- A loose mat that keeps vessels from sliding or rolling on a rocking tray.
- Datum: the tray's floor, flat over 254 x 294 mm. Beyond that a 3 mm bend rises into lips 16 mm high, 260 x 300 mm apart inside.
- Vessels: microplates 127.76 x 85.48 mm, dishes, flasks, and tubes 17 mm across lying down.
- At least 5 mm of lip should stand above the vessels' bases.
- The tray tilts 15° each way, up to 70 times a minute, about an axis 54 mm below its floor.
- Lifted out by hand to be washed; wetted with buffers, detergent and 70% ethanol.
- 1,500 a year.

At 15° and 70 cycles a minute a microplate needs a friction coefficient of about 0.37 in the middle of the tray, and 0.41 with its centre 64 mm to one side. Dry rubber should give that; wet grip is to be tested. EPDM is chosen because it stands water, detergent and ethanol.

The mat is 254 x 294 mm, just the flat part of the floor, so its edges do not ride up the bends. The 2.5 mm base lies flat by its own weight, about 0.27 kg in all.

On it stand 15 x 17 dimples, 7 mm high, at 17 mm pitch. A 17 mm tube sinks about 3.7 mm between two rows and cannot roll. Flat vessels rest on the tips, and 6.5 mm of lip still stands above them.

The dimples taper from 6 to 3 mm, so the mat peels out of a simple compression mould and rinses clean.

CAD program (build123d, mm):

```python
"""Mat."""

from functools import cache
from build123d import *

MAT_W, MAT_L, MAT_T, DIMPLE_PITCH, DIMPLE_H, DIMPLES = 254, 294, 2.5, 17, 7, (15, 17)
UP = (Align.CENTER, Align.CENTER, Align.MIN)


@cache
def make_mat():
    with BuildPart() as mat:
        with BuildSketch():
            RectangleRounded(MAT_W, MAT_L, 8)
        extrude(amount=MAT_T)
        with Locations((0, 0, MAT_T)), GridLocations(DIMPLE_PITCH, DIMPLE_PITCH, *DIMPLES):
            Cone(3, 1.5, DIMPLE_H, align=UP)
    return mat.part


result = make_mat()
```
